The upper of two rings in a sliding carriage, this piece grips a router motor with a 64 to 65 mm barrel and is raised by an M6 × 1 screw. From the motor's axis, the screw is at x 0, y 42; its 10 mm head stops on the ring's top, with 1.5 mm of plain shank below the head. Ball bushes 15 mm in diameter, to be gripped only near their ends, run on rods at x ±35, y 35.5 and −26.5, with 0.04 mm play; each needs a 13 × 3 mm felt above it. A hex key reaches in from the screw's side. The ring passes a 130 × 110 mm hole centred on the motor. It carries 50 N down, shares 100 N sideways at the bit, and sees 3.9 kN when cranked hard into a stop. 3,000 a year, red.

Gripping must not shift the bushes, so a curved 4 mm slot frees two fingers beside the 65.1 mm bore and leaves the outer body whole. An M5 screw through the flat bends each finger inward. The tips are eased by 0.4 mm, so the fingers bear near the screws.

On a 64 mm barrel the fingers reach an estimated 400 MPa, hence 7075-T6. The ring is milled from 16 mm plate, with bore, seats and thread in one set-up and the fingers freed last, then anodised red.

The bush seats are 14.96 mm, a press fit, and 4.2 mm deep to a shoulder. Their rows lie 0.03 mm closer than the rods, to offset the spread from clamping. Each felt sits behind a 0.8 mm lip.

The M6 thread is 14 mm long under a 2 mm relief for the plain shank, and runs on through a rib 8 mm high on the ring's underside, from x −25 to 25 and from the slot to the flat. Only 1 mm of wall parts the thread from the slot, and without the rib 3.9 kN would yield that wall and leave the ring bent. This would happen at the lower stop, where the screw forces the ring down between the two bushes beside it: 3,900 N × 70 mm / 4 = 68 N m, on the 5 × 8 mm of metal left beside the thread, makes about 1,280 MPa, and the alloy yields near 500. With the rib the section is 16 mm deep and sees 320 MPa. The lower ring, 15.6 mm below this one, stays 7.6 mm clear of the rib.

The model, in CadQuery:

```python
"""Drive ring. The upper ring, the lead screw's nut: at the top of the stroke the head bears right over its thread.

Drawn upside down: z = 0 is the ring's top in use. The motor's axis is at x 0, y 0."""

import math
import cadquery as cq

CHAMFER = 0.5  # the ring's rims
BREAK = 0.3  # other edges, and the mouths of seats and clamp holes
M5 = 5
M5_PITCH = 0.8
ROD_PITCH_X, ROD_PITCH_Y = 70, 62
CAGE_Y = 4.5  # middle of the rods and of the rings' outline, from the motor's axis
RING_D, RING_FLATS, RING_T = 115, 89, 8
MOTOR_BORE = 65.1  # takes the 65 mm barrel of a trim router; the fingers close down to 64
SLOT_R, SLOT_Y, SLOT_W, SLOT_ANGLE = 42, -6, 4, 71  # curved slot that frees the two clamp fingers
FINGER_GAP = 12
EASE_D, EASE_Y = 60, 3  # eases the fingers' tips, so that each bears on the barrel beside its screw
CLAMP_X = 20
CLAMP_SEAT_Y = 28.6  # flat spot face in the back of each finger, square to its screw
SEAT_D, SEAT_DEPTH = 14.96, 4.2  # each bush is pressed home on a shoulder, gripped only beyond its ball tracks
SEAT_DRAW = 0.03  # the rows of seats lie closer than the rods by what clamping the motor spreads them
WIPER_D = 13
WIPER_T = 3
LIP_BORE = 12  # a lip of the ring shuts the wiper in against the bush
LEAD_Y = 42
LEAD_D = 6
LEAD_CLEAR = 6.4  # bore of the relief over the thread
RELIEF_MOUTH, RELIEF_DEPTH = 6.8, 2  # over the thread: clears the plain shank under the screw's head, and its fillet
RIB_L, RIB_H = 50, 8  # on the underside: keeps the ring from bending at the thread when cranked into the lower stop
CORNERS = [(sx, sy) for sy in (1, -1) for sx in (1, -1)]
SEATS = [(sx * ROD_PITCH_X / 2, CAGE_Y + sy * (ROD_PITCH_Y - SEAT_DRAW) / 2) for sx, sy in CORNERS]
FLAT_Y = CAGE_Y + RING_FLATS / 2
CLAMP_DEPTH = FLAT_Y - SLOT_Y - math.sqrt(SLOT_R**2 - CLAMP_X**2)  # from the flat to the middle of the slot


def make_ring_blank():
    """The disc with two flats that the ring is cut from."""
    x, y = math.sqrt(RING_D**2 - RING_FLATS**2) / 2, RING_FLATS / 2
    return (
        cq.Workplane("XY", origin=(0, CAGE_Y, 0))
        .moveTo(x, -y)
        .threePointArc((RING_D / 2, 0), (x, y))
        .lineTo(-x, y)
        .threePointArc((-RING_D / 2, 0), (-x, -y))
        .close()
        .extrude(RING_T)
        .faces("|Z")
        .edges()
        .chamfer(CHAMFER)
    )


def make_slot():
    """The curved slot, with round ends."""
    inner, outer = SLOT_R - SLOT_W / 2, SLOT_R + SLOT_W / 2
    sin, cos = math.sin(math.radians(SLOT_ANGLE)), math.cos(math.radians(SLOT_ANGLE))
    return (
        cq.Workplane("XY", origin=(0, SLOT_Y, 0))
        .moveTo(outer * sin, outer * cos)
        .threePointArc((0, outer), (-outer * sin, outer * cos))
        .tangentArcPoint((-inner * sin, inner * cos), relative=False)
        .threePointArc((0, inner), (inner * sin, inner * cos))
        .tangentArcPoint((outer * sin, outer * cos), relative=False)
        .close()
        .extrude(RING_T)
    )


def make_clamp_ring():
    """What the carriage's two rings share. The bush seats open toward +z."""
    ring = (
        make_ring_blank()
        .faces(">Z")
        .workplane(origin=(0, 0, 0))
        .hole(MOTOR_BORE)
        .edges("%CIRCLE")
        .edges(cq.selectors.RadiusNthSelector(0))
        .chamfer(BREAK)
    )

    # the slot and the gap that leave two fingers beside the bore
    gap_length = SLOT_Y + SLOT_R
    gap = cq.Workplane("XY").center(0, gap_length / 2).rect(FINGER_GAP, gap_length).extrude(RING_T)
    ease = cq.Workplane("XY").center(0, EASE_Y).circle(EASE_D / 2).extrude(RING_T)
    ring = ring.cut(make_slot()).cut(gap).cut(ease)

    ring = (
        ring.faces(">Z")
        .workplane(origin=(0, 0, 0))
        .pushPoints(SEATS)
        .cboreHole(LIP_BORE, WIPER_D, SEAT_DEPTH + WIPER_T)
        .pushPoints(SEATS)
        .cskHole(SEAT_D, SEAT_D + 2 * BREAK, 90, SEAT_DEPTH)
    )

    clamps = [(side * CLAMP_X, 0) for side in (1, -1)]
    return (
        ring.faces(">Y")
        .workplane(origin=(0, 0, RING_T / 2))
        .pushPoints(clamps)
        .cskHole(M5, M5 + 2 * BREAK, 90, CLAMP_DEPTH)
        .pushPoints(clamps)
        .hole(M5 - M5_PITCH, FLAT_Y - CLAMP_SEAT_Y)  # the tap drill goes on to spot-face the finger
    )


def make_rib():
    """The rib between the slot and the flat. It starts inside the ring, to fill the rim's chamfer."""
    inside = cq.Workplane("XY", origin=(0, SLOT_Y, 0)).circle(SLOT_R + SLOT_W / 2).extrude(RING_T + RIB_H)
    return (
        cq.Workplane("XY", origin=(0, FLAT_Y / 2, RING_T - CHAMFER))
        .rect(RIB_L, FLAT_Y)
        .extrude(CHAMFER + RIB_H)
        .faces(">Z")
        .edges(">Y")
        .chamfer(CHAMFER)
        .cut(inside)
    )


result = (
    make_clamp_ring()
    .union(make_rib())
    .faces("<Z")
    .workplane(origin=(0, LEAD_Y, 0))
    .pushPoints([(0, 0)])
    .hole(LEAD_D)  # tapped M6
    .pushPoints([(0, 0)])
    .cskHole(LEAD_CLEAR, RELIEF_MOUTH, 90, RELIEF_DEPTH)
)
```
